Two half-balls freewheel on this axle, one on either side of the hub that drives them. Everything is symmetrical about the ball's centre, which is the datum.

The hub's head is 11.5 mm thick, with an 11 mm hole through it. The axle must sit tight there and end up centred without a gauge. Each half-ball runs on one 608 bearing (8 mm bore, inner ring 12.5 mm outside, 7 mm wide), which lies from 9.5 to 16.5 mm. An M4 screw with an 11 mm flange comes from each pole and must clamp the inner ring, not the axle's end. Its shank reaches 8 mm past the bearing's outer face.

The worst load is a fall that puts 200 N on one half, aimed at the ball's centre. Annual need: eight.

One end has to pass through the hub, so the diameters step. The middle is 11.04 mm, a 0.04 mm press in the hole. A 12.5 mm collar on one side meets the hub's face and sets the axle central.

Both ends are turned to 7.99 mm for the bearings, against shoulders at 9.5 mm. They stop 0.2 mm short of the bearings' outer faces, so the screws clamp the inner rings. The M4 threads are 10 mm deep, which leaves room below the screws.

A blow aimed at the centre bends the axle at the bearing's shoulder with up to 200 x 9.5 = 1.9 N m. On an 8 mm section with a 4 mm hole that is about 40 MPa, easy for stainless 303. The steel turns freely and needs no coating on its fits. A 0.2 mm radius eases each shoulder.

CAD program (FreeCAD, mm):

```python
"""Cross axle. About the ball's centre, along z. It is pressed through the hub's head up to its collar; each end has a seat for a 608 bearing and is tapped M4"""

import math
import FreeCAD as App
import Part
from FreeCAD import Vector

M4 = 4
M4_CORE = 3.3
PRESS = 0.04  # interference of the cross axle in the hub
SLIP = 0.01
LEAD_IN = 0.5
WHEEL_BEARING = (8, 12.5, 22, 7)  # 608: bore, inner ring, outside, width
WHEEL_BEARING_AT = 9.5  # from the ball's centre
BEARING_EDGE = 0.3  # chamfer of the rings
HUB_HEAD_T = 11.5
ROOT_R = 0.2  # at each bearing's shoulder
AXLE_D, AXLE_COLLAR_D = 11, 12.5
AXLE_SHORT = 0.2  # of the bearing's outer face, so that the pole screw clamps the inner ring
AXLE_THREAD_L, AXLE_DRILL_L = 10, 12.5
POLE_SCREW_AT = WHEEL_BEARING_AT + WHEEL_BEARING[3]
AXLE_END = POLE_SCREW_AT - AXLE_SHORT


def axle_outline(side):
    """Radius and z of the cross axle's corners, from its end to its middle: the end with the collar (side 1), or the one that is pressed through (-1)."""
    seat, r = (WHEEL_BEARING[0] - SLIP) / 2, (AXLE_D + PRESS) / 2
    end = [(seat - LEAD_IN, AXLE_END), (seat, AXLE_END - LEAD_IN), (seat, WHEEL_BEARING_AT)]
    if side > 0:
        return [*end, (AXLE_COLLAR_D / 2, WHEEL_BEARING_AT), (AXLE_COLLAR_D / 2, HUB_HEAD_T / 2)]
    return [(x, -z) for x, z in (*end, (r - BEARING_EDGE, WHEEL_BEARING_AT), (r, WHEEL_BEARING_AT - 2 * LEAD_IN), (r, -HUB_HEAD_T / 2))]


def turned(points):
    """Solid of revolution about z, from the radius and z of its corners."""
    corners = [Vector(x, 0, z) for x, z in points]
    face = Part.Face(Part.makePolygon(corners + corners[:1]))
    return face.revolve(Vector(0, 0, 0), Vector(0, 0, 1), 360)


point = M4_CORE / 2 / math.tan(math.radians(59))
axle = turned([(0, -AXLE_END), *axle_outline(-1), *axle_outline(1)[::-1], (0, AXLE_END)])
root_length = 2 * math.pi * axle_outline(1)[2][0]
roots = [e for e in axle.Edges
         if abs(abs(e.CenterOfMass.z) - WHEEL_BEARING_AT) < 1e-4 and abs(e.Length - root_length) < 1e-3]
axle = axle.makeFillet(ROOT_R, roots)

hole = turned([(0, AXLE_END), (0, AXLE_END - AXLE_DRILL_L - point), (M4_CORE / 2, AXLE_END - AXLE_DRILL_L), (M4_CORE / 2, AXLE_END - AXLE_THREAD_L),
               (M4 / 2, AXLE_END - AXLE_THREAD_L), (M4 / 2, AXLE_END - LEAD_IN), (M4 / 2 + LEAD_IN, AXLE_END)])
axle = axle.cut(hole).cut(hole.mirror(Vector(0, 0, 0), Vector(0, 0, 1)))

result = axle
Part.show(result)
```
